At the tail of a quadcopter a video antenna, 97 mm long and 6.5 g, leans back at 44 degrees above level. This part holds its socket and should survive the antenna being knocked in a crash.

Datum: midway between two posts, on top of the part below; x forward, in mm.
- Posts: at y = ±10, 5 diameter, with a knurled collar of 6 diameter over the top 4.5 under the upper deck. The upper deck is 17 above the datum.
- That deck has a notch 11 wide, open to the rear. Two 4 mm leads rise in it at x = 2.9.
- The socket's seat is centred at x = -7, 15 up. Its thread is 1/4-36, with a hexagonal flange behind, 8 across flats and 1.8 thick, and a 4 mm tail with a thin cable that leaves forward.
- The socket must not turn when the antenna is screwed on.
- Fitted without screws of its own; 5,000 a year.

A rigid bracket would pass a knock on to the socket or break. Moulded TPU bends and comes back.

Two sleeves slide over the posts and fill the 17 mm under the deck, so the deck holds the part down. Their 6 mm bores fit closely only on the collars; lower down they stand 0.5 mm clear of the posts all round, so the foot can shift that far under a knock. Between them is a hood whose sloping roof carries the socket square to the antenna. Its top narrows to 9.8 mm and stands in the deck's notch, behind the leads.

The roof is 4.2 mm thick. A hexagonal pocket from inside, 8.1 mm across flats and 1.8 mm deep, keys the flange and leaves 2.4 mm for the nut to clamp. The hollow beneath is 10.8 mm wide and open below and in front, so the cable leaves freely.

The same opening lets the mould's core out downward. The post bores are straight, and the soft part is pushed off their pins; the other upright walls have 1 degree of draft, and the open front leans 4 degrees where the mould's halves shut on each other. The slanted pocket is an undercut, but the soft part strips off it.

The model, in CadQuery:

```python
"""Antenna holder, built about the brief's datum. TAIL_POST, SMA_X, SMA_Z and the other Z values count from the aircraft's middle and the floor."""

import math
import cadquery as cq

SIDES = (-1, 1)
DECK_T = 3
SKID_T = 2
DECK_GAP = 25
Z_BOTTOM = SKID_T  # the aircraft's lower deck rests on a skid of this thickness
Z_FLOOR = Z_BOTTOM + DECK_T
TAIL_POST = (-86, 10)
POST_D = 6
SLEEVE_D, SLEEVE_R, DRAFT = 9, 0.8, 1
FORK_H = 8
HOLDER_H, HOLDER_ROOM, HOLDER_WALL, HOLDER_BACK, HOLDER_FRONT, HOLDER_EAVES = DECK_GAP - FORK_H, 10.8, 2.4, -11.5, 0.3, 6
HOLDER_LEAN = 4  # the hood's open front, where the mould's halves shut on each other
SMA_X, SMA_Z, ANTENNA_ANGLE = -93, Z_FLOOR + 23, 44  # middle of the holder's seat
SMA_AF = 8
SMA_HOLE = 6.5
SMA_FLANGE_H = 1.8
SMA_POCKET_AF = SMA_AF + 0.1  # keys the socket's flange
POSTS = [(0, side * TAIL_POST[1]) for side in SIDES]
AMPLE = 100  # size of the blocks that trim the hood and its room


def post_sleeves(height):
    top_r = SLEEVE_D / 2 - height * math.tan(math.radians(DRAFT))
    sleeve = cq.Workplane(obj=cq.Solid.makeCone(SLEEVE_D / 2, top_r, height)).faces(">Z").edges().fillet(SLEEVE_R)
    left, right = [sleeve.translate((x, y, 0)) for x, y in POSTS]
    return left.union(right)


# local y runs down the roof's slope
SMA_SEAT = cq.Plane(
    origin=(SMA_X - TAIL_POST[0], 0, SMA_Z - Z_FLOOR - FORK_H),
    xDir=(0, 1, 0),
    normal=(-math.cos(math.radians(ANTENNA_ANGLE)), 0, math.sin(math.radians(ANTENNA_ANGLE))),
)
HOOD_H = HOLDER_H + 2.4


def holder_room():
    """The hollow under the antenna holder's sloping roof, open to the front and below."""
    under_roof = (
        cq.Workplane(SMA_SEAT)
        .workplane(offset=-HOLDER_WALL - SMA_FLANGE_H)
        .rect(AMPLE, AMPLE)
        .extrude(-AMPLE)
    )
    return (
        cq.Workplane("XY")
        .moveTo(HOLDER_BACK / 2 + HOLDER_WALL - HOLDER_BACK, 0) if False else
        cq.Workplane("XY").moveTo(HOLDER_BACK + HOLDER_WALL - HOLDER_BACK / 2, 0)
    ).rect(-HOLDER_BACK, HOLDER_ROOM).extrude(HOOD_H, taper=DRAFT).intersect(under_roof)


def holder_hood():
    """The block between the sleeves, from its eaves up to its sloping roof."""
    lean = math.radians(HOLDER_LEAN)
    front = cq.Plane(origin=(HOLDER_FRONT, 0, HOLDER_H), xDir=(0, 1, 0), normal=(math.cos(lean), 0, math.sin(lean)))
    # the roof's top stands in the top plate's notch
    roof_top = (
        cq.Workplane("XY", origin=(0, 0, HOLDER_H))
        .moveTo(HOLDER_FRONT - 0.2 + HOLDER_BACK / 4, 0)
        .rect(-HOLDER_BACK / 2, HOLDER_ROOM - 1)
        .extrude(HOOD_H - HOLDER_H, taper=DRAFT)
    )
    # ends at the roof above and at the eaves behind
    under_seat = (
        cq.Workplane(SMA_SEAT)
        .moveTo(0, HOLDER_EAVES - AMPLE / 2)
        .rect(AMPLE, AMPLE)
        .extrude(-AMPLE)
    )
    return (
        cq.Workplane("XY")
        .moveTo((SLEEVE_D / 2 + HOLDER_BACK) / 2, 0)
        .rect(SLEEVE_D / 2 - HOLDER_BACK, HOLDER_ROOM + 2 * HOLDER_WALL)
        .extrude(HOLDER_H, taper=DRAFT)
        .cut(cq.Workplane(front).rect(AMPLE, AMPLE).extrude(AMPLE))
        .union(roof_top)
        .intersect(under_seat)
    )


flange_pocket = (
    cq.Workplane(SMA_SEAT)
    .workplane(offset=-HOLDER_WALL)
    .polygon(6, 2 * SMA_POCKET_AF / math.sqrt(3))
    .extrude(-SMA_FLANGE_H)
)

result = (
    holder_hood()
    .cut(holder_room())
    .cut(flange_pocket)
    .union(post_sleeves(HOLDER_H))
    .cut(cq.Workplane("XY").pushPoints(POSTS).circle(POST_D / 2).extrude(HOOD_H))
    .cut(cq.Workplane(SMA_SEAT).circle(SMA_HOLE / 2).extrude(-HOLDER_WALL))
)
```
